- Three of these in a row slow a small motor down, by 2.8:1 at each mesh. One design must serve all three places.
- Datum: its own axis, a fixed steel pin 2 mm across. The posts that hold the pin end at z = -0.1 and z = 9.
- Hardest place: it drives a 26-tooth gear, module 0.8, unshifted, 14.72 mm away, with teeth from z = 0 to 5.7. The force there is 48 N at stall.
- In every place it is driven by a 10-tooth pinion, shifted by +0.4, 15.52 mm away, whose teeth cover at least z = 5.7 to 10.5.
- In the other two places it drives the next gear of its own kind, at z = 1.5 to 4.3.
- The upper post is 4.5 mm across. In the fastest place the vanes of the motor's encoder pass over the wheel at z = 9.2, as near as 4 mm to the axis.
- Up to 2,800 rpm in the fastest place, greased.
- 300,000 a year.

The slowest place sets the strength and the fastest sets the wear, so one moulded acetal gear is sized for both.

The pinion has 10 teeth. Unshifted, they would be undercut; a shift of +0.4 thickens their roots and matches the centre distance of 14.72 mm. Its face is 6 mm, which covers the whole 5.7 mm of the heavy mesh: 48 N gives about 30 MPa at the root. Between root and bore there are 2.2 mm of material.

The wheel has 28 teeth, for 2.8:1. It carries only 48 x 4 / 11.2 = 17 N, so a face of 2.8 mm is enough. It lies from 6 to 8.8 mm, inside the driving pinion's reach, and leaves 0.2 mm to the upper post.

The bore is 2.2 mm wide, with a lead-in for the pin. The mould parts at the wheel's outer face, and the gate sits on that face, away from the teeth. It lies 3.1 mm from the axis, so that its scar turns between the upper post and the encoder's vanes, which pass only 0.4 mm above the face.

The part in CadQuery (millimetres):

```python
"""Stepped gear."""

import math
import cadquery as cq

LEAD_IN = 0.3
BACKLASH, ROOT_ROUND = 0.16, 0.45  # of the module


def polar(r, angle):
    return r * math.cos(math.radians(angle)), r * math.sin(math.radians(angle))


def turned(points):
    """A solid of revolution about z through (r, z) points."""
    return cq.Workplane("XZ").polyline(points).close().revolve(360, (0, 0, 0), (0, 1, 0))


def half_tooth(module, teeth, shift, r):
    """Half the angle of an involute tooth at radius r, in degrees; 20 degree pressure angle."""
    alpha = math.radians(20)
    base = module * teeth / 2 * math.cos(alpha)
    roll = math.acos(min(base / r, 1))
    thickness = math.pi / 2 + 2 * shift * math.tan(alpha) - BACKLASH / 2
    return math.degrees(thickness / teeth + math.tan(alpha) - alpha - math.tan(roll) + roll)


def tooth_radii(module, teeth, shift):
    """Root, start of the involute, and tip."""
    pitch = module * teeth / 2
    root = pitch + (shift - 1.25) * module
    return root, max(root, pitch * math.cos(math.radians(20))), pitch + (shift + 0.9) * module


def toothed(module, teeth, shift, z0, z1):
    """A tooth points along x; the root of each gap is one full round."""
    root, foot, tip = tooth_radii(module, teeth, shift)
    foot = max(foot, root + ROOT_ROUND * module)
    middle = foot + 0.4 * (tip - foot)
    low, mid, high = (half_tooth(module, teeth, shift, r) for r in (foot, middle, tip))
    step = 360 / teeth
    gear = cq.Workplane("XY", origin=(0, 0, z0)).moveTo(*polar(foot, -low))
    for a in (k * step for k in range(teeth)):
        gear = (
            gear.threePointArc(polar(middle, a - mid), polar(tip, a - high))
            .lineTo(*polar(tip, a + high))
            .threePointArc(polar(middle, a + mid), polar(foot, a + low))
            .threePointArc(polar(root, a + step / 2), polar(foot, a + step - low))
        )
    return gear.close().extrude(z1 - z0)


TRAIN_MODULE = 0.8
PINION_SHIFT = 0.4
WHEEL_FACE = 2.8
PINION_FACE = 6
SMALL_TEETH = 10
BIG_TEETH = 28
GEAR_BORE = 2.2


def gear_bore(z0, z1):
    r = GEAR_BORE / 2
    return turned([(0, z0), (r + LEAD_IN, z0), (r, z0 + LEAD_IN), (r, z1), (0, z1)])


result = (
    toothed(TRAIN_MODULE, SMALL_TEETH, PINION_SHIFT, 0, PINION_FACE)
    .union(toothed(TRAIN_MODULE, BIG_TEETH, 0, PINION_FACE, PINION_FACE + WHEEL_FACE))
    .cut(gear_bore(0, PINION_FACE + WHEEL_FACE))
)
```
